- Gives a 0.9 kg indoor robot its grip on wood and vinyl; 8,000 a year, two on each robot.
- Rolling diameter 65 mm, which sets speed and ride height.
- Datum: the wheel's middle plane on the axle.
- Rim: a 48.4 mm barrel with a groove on each side, from 8.2 to 10.6 mm off the middle plane. Outside each groove is a 51 mm lip, inside it a 50.4 mm rib. The tyre is fitted by hand, without glue.
- Fixed neighbours: a frame wall 16 mm inward of the middle plane, and a plate 39.5 mm above the axle.
- Load 4.4 N; driving force at the tread up to 2.5 N. Dry floors, some dust.

Pushing 2.5 N under 4.4 N needs a friction of 0.57, so I choose natural rubber, which grips dry floors well.

A solid ring would hardly yield under 4.4 N and would be heavy. The tyre is therefore hollow and open toward the rim, with 2.5 mm of rubber under the tread grooves. It is 26 mm wide, which leaves 3 mm to the wall.

The two beads fill the rim's grooves. Their bore is 47.2 mm on a 48.4 mm barrel, so they stretch by 2.5 % and hold by their own tension. Whether they creep at full torque is to be tested.

The tread has six rows of 30 blocks, 0.8 mm high, with wavy cross grooves. The mould has two side plates and four tread segments, which draw away from the blocks. The hollow is 2 mm wider on each side than the gap between the beads, so the cured tyre is stripped off its core by stretching.

CAD program (build123d, mm):

```python
"""Tyre."""

import math
from build123d import *

TYRE_D = 65
TYRE_W = 26
RIM_D = 51
RIM_W = 24
RIM_LIP = 1.4
BARREL_D = 48.4
BEAD_W = 2.4
TREAD_BLOCKS, TREAD_DEPTH, TREAD_GAP = 30, 0.8, 1.3
TREAD_ROWS = [(0.9, 3.7), (4.7, 7.5), (8.5, 12.4)]
TREAD_WAVE = [(0, 0), (4.2, 1.7), (8, 0.4), (14, 0)]  # across the tyre, along it
TYRE_WALL, TYRE_STRETCH = 2.5, 0.6  # hollow, and its beads are that much under the barrel's radius


def turned(points):
    """A section (r, z) in the plane XZ."""
    with BuildSketch(Plane.XZ) as section:
        with BuildLine():
            Polyline(*points, close=True)
        make_face()
    return section.sketch


def tyre_section(depth):
    """The outside of the tyre, that much under the tread."""
    crown, side, lip, edge = TYRE_D / 2 - depth, TYRE_W / 2, RIM_D / 2, RIM_W / 2
    with BuildSketch(Plane.XZ) as section:
        with BuildLine():
            ThreePointArc((crown - 0.5, 2.8 - side), (crown, 0), (crown - 0.5, side - 2.8))
            for s in (1, -1):
                ThreePointArc((crown - 0.5, s * (side - 2.8)), (crown - 1.3, s * (side - 0.9)), (crown - 3 + depth / 2, s * side))
                ThreePointArc((crown - 3 + depth / 2, s * side), (lip + 1.6, s * (side - 0.25)), (lip + 0.1, s * (edge - 0.4)))
                Polyline((lip + 0.1, s * (edge - 0.4)), (lip + 0.1, s * (edge - RIM_LIP)), (BARREL_D / 2 - TYRE_STRETCH, s * (edge - RIM_LIP)), (BARREL_D / 2 - TYRE_STRETCH, 0))
        make_face()
    return section.sketch


def tyre_hollow():
    """The air inside the tyre."""
    roof, wall, bead = TYRE_D / 2 - TREAD_DEPTH - TYRE_WALL, TYRE_W / 2 - TYRE_WALL - 0.3, RIM_W / 2 - RIM_LIP - BEAD_W
    half = [(BARREL_D / 2 - 1, bead), (RIM_D / 2 + 0.8, bead), (RIM_D / 2 + 2.2, wall), (roof - 1.4, wall), (roof - 0.4, wall - 1.3), (roof, 3)]
    return turned(half + [(r, -z) for r, z in half[::-1]])


with BuildPart() as blocks:
    revolve(tyre_section(0), Axis.Z)
    Cylinder(TYRE_D / 2 - 2.4, TYRE_W, mode=Mode.SUBTRACT)
    wave = [(-z, along) for z, along in TREAD_WAVE[:0:-1]] + TREAD_WAVE
    half = math.pi * (TYRE_D - 2) / TREAD_BLOCKS / 2 - TREAD_GAP / 2
    with BuildSketch(Plane.YZ):
        Polygon(*[(along - 0.8 + half, z) for z, along in wave], *[(along - 0.8 - half, z) for z, along in wave[::-1]], align=None)
        with BuildSketch(mode=Mode.INTERSECT):
            for z0, z1 in TREAD_ROWS:
                with GridLocations(0, z0 + z1, 1, 2):
                    Rectangle(TYRE_W, z1 - z0)
    extrude(amount=TYRE_D, mode=Mode.INTERSECT)
with BuildPart() as tyre:
    revolve(tyre_section(TREAD_DEPTH), Axis.Z)
    with PolarLocations(0, TREAD_BLOCKS):
        add(blocks.part)
    revolve(tyre_hollow(), Axis.Z, mode=Mode.SUBTRACT)

result = tyre.part
```
